One cap per drone, 1,000 a year, for the neck through which its hopper is filled with seed or fertiliser. The operator opens it by hand at every load, often with wet gloves.

Measure from the neck's mouth, along its axis. The neck carries a right-hand external thread with a 4 mm pitch: crest 94 mm, core 91.6 mm, starting 2.5 mm below the mouth and running two turns. The threaded collar is 14 mm long, and its rim lies between radii 43.1 and 45.3. A rubber ring, 94.4 x 82 x 1.5, is pressed into the cap and must be squeezed to 1.25 against the rim.

The axis leans 35 degrees from upright, so rain runs over the cap. There is no pressure inside, only the weight of seed when the aircraft is tipped.

Polypropylene shrugs off fertiliser and is flexible enough to matter here: a shallow thread can be stripped off the mould's core, so the tool needs no unscrewing gear.

I keep the thread to one turn, standing 0.85 mm inward. Its crest is at radius 46.35 against the neck's 47, so they overlap by 0.65 mm. That is enough for a cap that only holds a seal down and keeps seed in.

The cap is 16 mm high with a top of 2.2 mm. Its skirt is 99 mm across, with about the same wall, so it cools evenly. The bore takes the rubber ring with a light press, so the seal stays in the cap when it is off. Eighteen round ribs, 3 mm across, stand about 1 mm out of the skirt for wet gloves. The sprue is on the centre, which fills the round shape evenly.

The part in CadQuery (millimetres):

```python
"""Filler cap. z = 0 is the underside of its top, 1.25 above the neck's mouth when the cap is closed; z points out of the neck."""

from math import radians, tan
import cadquery as cq

CAP_D = 99
CAP_H = 16
CAP_WALL = 2.2
SEAL_SQUEEZED = 1.25
CAP_PITCH = 4
THREAD_D = 94
THREAD_H = 1
THREAD_PLAY = 0.2
THREAD_TOP = -2.5


def slope(angle):
    return tan(radians(angle))


def post(d, z0, z1, draft=0):
    """A round bar from z0 to z1, d across at z0, that narrows by its draft."""
    length = z1 - z0
    return cq.Solid.makeCone(d / 2, d / 2 - length * slope(draft), length, cq.Vector(0, 0, z0))


def thread_ridge(root_r, height, top):
    """One turn of a right-hand ridge that winds down from height top; it stands out of that radius, or into it."""
    base = root_r - 0.3 * (1 if height > 0 else -1)
    return (
        cq.Workplane("XZ")
        .polyline([(base, -1.2), (root_r + height, -0.35), (root_r + height, 0.35), (base, 1.2)])
        .close()
        .sweep(cq.Wire.makeHelix(CAP_PITCH, CAP_PITCH, root_r), isFrenet=True)
        .translate((0, 0, top - CAP_PITCH))
    )


r, bore, low = CAP_D / 2, THREAD_D / 2 + THREAD_PLAY, CAP_WALL - CAP_H
cap = (
    cq.Workplane("XZ")
    .polyline([(0, CAP_WALL), (r - 0.2, CAP_WALL), (r, low), (bore + 0.6, low), (bore + 0.14, low + 0.6), (bore - 0.06, 0), (0, 0)])
    .close()
    .revolve(360, (0, 0, 0), (0, 1, 0))
    .faces(">Z")
    .edges("%CIRCLE")
    .fillet(3)
)

# grip ribs
rib = post(3, low, -1, 2)
ribs = cq.Workplane("XY").polarArray(r - 0.4, 0, 360, 18, rotate=False).eachpoint(lambda loc: rib.moved(loc))
cap = cap.union(ribs)

cap = cap.union(thread_ridge(bore, -THREAD_H + 0.15, THREAD_TOP - SEAL_SQUEEZED - 1.3))  # bears under the collar's ridge

result = cap
```
